Two of these per kiosk, 600 a year, carry a narrow payment door on a welded steel post. The vertical hinge axis lies 45 mm in front of the post's face. An 8 mm pin fixed to the door drops in from above, with a washer under the door's lug. The door weighs up to 130 N with full coin tubes, and one hinge may have to take it all.

Seen from above, the shut door's skin has its inner face 8.5 mm in front of the axis and reaches 9 mm to the left of it. A neighbouring door's edge is 16 mm to the left, and a rib of this door 14 mm to the right. The door must not swing past 65°, even if the wire stay that normally catches it just before gives way.

This is a flat piece laser cut from 10 mm S235, because the post it is welded to is steel and the outline can do two jobs.

The first is to carry the pin. Its hole is 8.5 mm, loose enough for a door hung on two welded leaves. At the post the leaf is about 20 mm wide and 10 thick, so the whole door gives 130 x 45 / 342 mm³ = 17 MPa.

The second is to stop the door. The front left edge is slanted so that it lies 8.5 mm from the axis at the 63° position, where the strip of skin beyond the pin lands flat on it. That holds only with the pin in the middle of its hole. A push on the open door draws the pin 0.25 mm toward the slanted side, and the strip's end, 9 mm out, then lands 0.25 / 9 = 0.028 rad or 1.6° late. A slant set for 65° would so let the door reach 66.6°, which is too far; set for 63°, it stops the door by 64.6°. A wire stay that comes taut at about 63° would no longer be ahead of the leaf, so the stay's designer is asked to make it 5 mm shorter, to catch the door at 61°. The front lies 7.6 mm from the axis, 0.9 short of the shut skin, and its corners are rounded so that the skin swings past them. On the sides the leaf leaves about 3 mm to the neighbouring door and 6 to the rib.

The part in CadQuery (millimetres):

```python
"""Payment hinge leaf."""

import math
import cadquery as cq


def polar(radius, angle, about=(0, 0)):
    return (about[0] + radius * math.cos(math.radians(angle)), about[1] + radius * math.sin(math.radians(angle)))


SKIN = 1.5
PLATE = 3
FRONT_Y = 88
PIN_D = 8
LEAF_T = 10
PAY_Y = 30
PAY_PIN = (756, 40)
PAY_OPEN = 63  # the pin's play lets the door reach 64.6

root, touch = FRONT_Y - PLATE - PAY_PIN[1], polar(PAY_PIN[1] - PAY_Y - SKIN, 270 - PAY_OPEN)
heel, toe = polar(12, 180 - PAY_OPEN, touch), polar(-4.2, 180 - PAY_OPEN, touch)
leaf = (  # its slanted edge stops the open door
    cq.Workplane("XY")
    .polyline([toe, (7.5, toe[1]), (7.5, root), (heel[0], root), heel])
    .close()
    .extrude(LEAF_T)
    .edges("|Z")
    .edges("<Y")
    .fillet(7)
    .edges("|Z")
    .edges(cq.selectors.NearestToPointSelector((*heel, LEAF_T / 2)))
    .fillet(3)
    .faces(">Z")
    .workplane(origin=(0, 0, 0))
    .hole(PIN_D + 0.5)
)

result = leaf
```
